This body joins a servo drive to an output stage at 90 degrees. Take the datum where the vertical output axis meets the underside, with y pointing away from the motor. The motor adapter meets it at y = -66, centred at z = 30, with a 54 mm spigot 6 mm long and four M4 screws, each 25.5 and 16.3 mm off centre in a pinwheel. A bevel shaft lies at z = 15.5; its 24 mm outer rings fill y = -21 to -51.5 and must be held endwise, its 21.8 mm pinion passes in from the motor side, and its 16 mm wheel runs beyond. A 38 mm bevel gear turns under a cartridge with a 40 mm spigot, seated at z = 30. The 60 mm square output housing stands there too, held by M3 screws from below at x = ±26.2, y = ±13. M5 flange bolts at x and y = ±24.75 need access under z = 65. Tooth forces reach 430 N; the body sees hose spray and 90 °C. The wheel room is greased from above after closing. 1,500 a year.

Forces are small and the bores must line up, so I mill the body from a 6061-T6 block, tumble it and anodise it 10 µm with the fits masked. From the motor side the bores step down, 54, 23.99 and 22.2 mm, so one tool direction reaches them all. The last one clears the pinion by 0.2 mm all round and leaves a 0.9 mm shoulder for the bearing.

The bearing bore is 30.45 mm long against 30.5 mm of rings, so the rings stand 0.05 mm proud and two M4 screws with washers can clamp them. The step at z = 30 carries the cartridge and output housing. Its wall stands at y = -30.5 and falls back to -34 beside the flange bolts, which leaves 5 mm beside their heads. On the far side, scoops of 25 mm radius run right down for the other two bolts. An M10 x 1 port on top takes the grease. The lower far edge has a 24.5 mm chamfer.

The model, in CadQuery:

```python
"""Angle housing."""

import cadquery as cq

FRAME, CORNER, EDGE = 60, 3.5, 0.4  # square section, its corner chamfers, broken edges
BOLT_CIRCLE = 70
HALF = FRAME / 2
TIGHT = 0.01
HEAD_BEARING, TAIL_BEARING = (12, 24, 16), (12, 24, 13)  # NKIB5901 locates, NA4901 floats; C2H, the upper half of C2, leaves play after both rings are pressed
BEVEL_SEAT = HEAD_BEARING[1] - TIGHT
CARTRIDGE_SHIM = (40, 50, 0.5)
FILL_PLUG = 10
PLUG_PITCH = 1
FILL_DEPTH = 12
PORT_CHAMFER = 0.5
SCREW = 4
HOUSING_SCREW_HOLE = 3.4
HOUSING_HEAD_HOLE = 6
MODULE = 0.5
PINION_Z, WHEEL_Z = 28, 30  # the offset pair drops the drive under the output housing
OFFSET = MODULE * (PINION_Z + WHEEL_Z) / 2
PINWHEEL = (25.5, 16.3)
MOUTH = 54
SEAM_Y, STEP_Y, STEP_Z = -66, -30.5, 30
NOOK_Y, NOOK_X, NOOK_R = -34, 26, 17.5  # the step's wall falls back at both ends, beside the flange's bolts
SLOPE = 24.5  # chamfer of the lower rear edge
FILL_AT = (-16, -54.5)
APEX_Z = HALF - OFFSET
PINION_ROOM, PINION_ROOM_END, GEAR_ROOM, GEAR_ROOM_Z = 22.2, 11.5, CARTRIDGE_SHIM[0], 21
HOUSING_SCREWS, HOUSING_SCREW_SEAT, BEARING_SCREWS = (26.2, 13), 16.5, (15.5, 18)
ADAPTER_TAP_L = 10.5
HEAD_BEARING_AT, SPACER_L = 21, 1.5  # the head bearing's inner ring is so much wider than its outer ring
PROUD = 0.05
SPACER_AT = HEAD_BEARING_AT + HEAD_BEARING[2]
TAIL_BEARING_AT = SPACER_AT + SPACER_L
WHEEL_AT = TAIL_BEARING_AT + TAIL_BEARING[2]
CAVITY_Y = PROUD - WHEEL_AT
RELIEF_R, RELIEF_DEPTH = 25, 5  # corner scoops, measured in from the bolt circle
RELIEF_CIRCLE = BOLT_CIRCLE / 2 - RELIEF_DEPTH + RELIEF_R
POINT = 0.3  # length of a drill's point, in diameters


def turned(*corners):
    """A solid about z, from the (diameter, z) corners of its outline."""
    outline = dict.fromkeys([(0, corners[0][1]), *corners, (0, corners[-1][1])])
    return (
        cq.Workplane("XZ")
        .polyline([(d / 2, z) for d, z in outline])
        .close()
        .revolve(360, (0, 0, 0), (0, 1, 0))
    )


def tapped(d, pitch, length):
    return turned((d, 0), (d, length), (d - pitch, length), (d - pitch, length + 2 * pitch), (0, length + 2 * pitch + POINT * (d - pitch)))


def placed(tool, points):
    """The tool, repeated at every point of a workplane."""
    return points.eachpoint(lambda loc: tool.val().moved(loc), True)


def pinwheel():
    a, b = PINWHEEL
    return cq.Workplane(SEAM).pushPoints([(a, b), (-b, a), (-a, -b), (b, -a)])


def housing_screws():
    return cq.Workplane("XY").rarray(2 * HOUSING_SCREWS[0], 2 * HOUSING_SCREWS[1], 2, 2)


def bearing_screws():
    """On the floor of the wheel room, looking into the housing."""
    floor = cq.Plane(origin=(0, CAVITY_Y, 0), xDir=(0, 0, 1), normal=(0, 1, 0))
    return cq.Workplane(floor).pushPoints([(BEARING_SCREWS[1], side * BEARING_SCREWS[0]) for side in (-1, 1)])


def step_cut():
    """What is cut from the angle housing above its step."""
    nooks = (
        cq.Workplane("XY", origin=(0, NOOK_Y + NOOK_R, STEP_Z))
        .pushPoints([(side * (NOOK_X + HALF / 4), 0) for side in (-1, 1)])
        .slot2D(HALF / 2 + 2 * NOOK_R, 2 * NOOK_R)
        .extrude(FRAME)
    )
    return (
        cq.Workplane("XY", origin=(0, STEP_Y, STEP_Z))
        .box(2 * FRAME, 2 * FRAME, FRAME, centered=(True, False, False))
        .union(nooks)
    )


SEAM = cq.Plane(origin=(0, SEAM_Y, HALF), xDir=(0, 0, 1), normal=(0, 1, 0))
BEVEL = cq.Plane(origin=(0, 0, APEX_Z), xDir=(0, 0, 1), normal=(0, -1, 0))


def port(d, depth):
    """A plug's port along -z, with its countersink, and drilled on past its thread."""
    core, end = d - PLUG_PITCH, -depth - 1.5 * PLUG_PITCH
    return turned((core, end), (core, -depth), (d, -depth), (d, -PORT_CHAMFER), (d + 2 * PORT_CHAMFER, 0))


seat = BEVEL_SEAT
housing = (
    cq.Workplane("XY", origin=(0, SEAM_Y, 0))
    .box(FRAME, HALF - SEAM_Y, FRAME, centered=(True, False, False))
    .edges("|Y")
    .chamfer(CORNER)
    .cut(step_cut())
)

slope = (
    cq.Workplane("YZ")
    .polyline([(HALF - SLOPE, 0), (HALF, 0), (HALF, SLOPE)])
    .close()
    .extrude(HALF, both=True)
)
relief_at = RELIEF_CIRCLE / 2**0.5
reliefs = (
    cq.Workplane("XY")
    .pushPoints([(-relief_at, relief_at), (relief_at, relief_at)])
    .circle(RELIEF_R)
    .extrude(STEP_Z)
)
housing = housing.cut(slope).cut(reliefs)

gear_room = turned((GEAR_ROOM, GEAR_ROOM_Z), (GEAR_ROOM, STEP_Z - EDGE), (GEAR_ROOM + 2 * EDGE, STEP_Z))
bevel_bore = turned((PINION_ROOM, PINION_ROOM_END), (PINION_ROOM, HEAD_BEARING_AT), (seat, HEAD_BEARING_AT), (seat, -CAVITY_Y - EDGE), (seat + 2 * EDGE, -CAVITY_Y))
mouth = turned((MOUTH + 2 * EDGE, 0), (MOUTH, EDGE), (MOUTH, CAVITY_Y - SEAM_Y))
housing = (
    housing.cut(gear_room)
    .cut(placed(bevel_bore, cq.Workplane(BEVEL)))
    .cut(placed(mouth, cq.Workplane(SEAM)))
)

screw_hole = tapped(SCREW, 0.7, ADAPTER_TAP_L)
housing = (
    housing.cut(placed(screw_hole, pinwheel()))
    .cut(placed(screw_hole, bearing_screws()))
    .cut(housing_screws().circle(HOUSING_SCREW_HOLE / 2).extrude(STEP_Z))
    .cut(housing_screws().circle(HOUSING_HEAD_HOLE / 2).extrude(HOUSING_SCREW_SEAT))
    .cut(port(FILL_PLUG, FILL_DEPTH).translate((*FILL_AT, FRAME)))
)

result = housing
```
